We need the support for one end of a rocking leg's pivot on a small wooden robot. Two of these stand under the plywood body, one at each end of an M3 bolt that runs fore and aft, 9.5 mm below the body's underside. The body is 4 mm thick and may be recessed by half.

The bolt is drawn tight. On the inner face bears a 7 mm bush flange, on the outer a 5.7 mm bolt head or a 5.5 mm nut. In walking the bolt pushes sideways with about 15 N; if a foot is held while the servo stalls, with 60 N. Fore and aft it sees 2 N.

A servo case stands 10 mm to the side of the bolt's axis. A battery lies 6.1 mm from the front support's inner face, and the bolt head must fit in between. The number is 120 a year, for indoor use.

The bolt is drawn tight on it, so this is beech, which dents less than pine. It is 4 mm thick: with the 1.65 mm head that leaves about 0.5 mm to the battery.

The grain runs sideways, along the 15 mm width, so the edge glued into the body is long grain; end grain would glue poorly. The price is that the sideways push bends the post across its grain. At stall that is 60 x 9.5 = 570 N mm on 4 x 15²/6 = 150 mm³, or 3.8 N/mm², which beech bears. At 15 mm wide it also clears the servo by 2.5 mm.

The height is 16 mm: 2 in the body's recess, 9.5 down to the bolt and 4.5 below it, which leaves 2.9 mm of wood under the 3.2 mm hole.

It is a plain rectangle sawn from strip, with its one hole drilled in a jig.

The part in FreeCAD (millimetres):

```python
"""Hip post, lying on its face: y points up to the deck, which is the plywood body. Origin on the bolt; the grain runs along x, so that long grain is glued into the deck"""

import FreeCAD as App
import Part
from FreeCAD import Vector

PIVOT_HOLE = 3.2
FLANGE_T = 0.5
LEG_H = 49
DECK_Z = LEG_H + FLANGE_T
HOUSING_DEEP = 2  # for the hip posts
MIDDLE_Z = 40
POST_L = 15
POST_H, POST_T = 16, 4
POST_Z = DECK_Z + HOUSING_DEEP - POST_H

post = Part.makeBox(POST_L, POST_H, POST_T, Vector(-POST_L / 2, POST_Z - MIDDLE_Z, 0))
post = post.cut(Part.makeCylinder(PIVOT_HOLE / 2, POST_T + 2, Vector(0, 0, -1)))

result = post
Part.show(result)
```
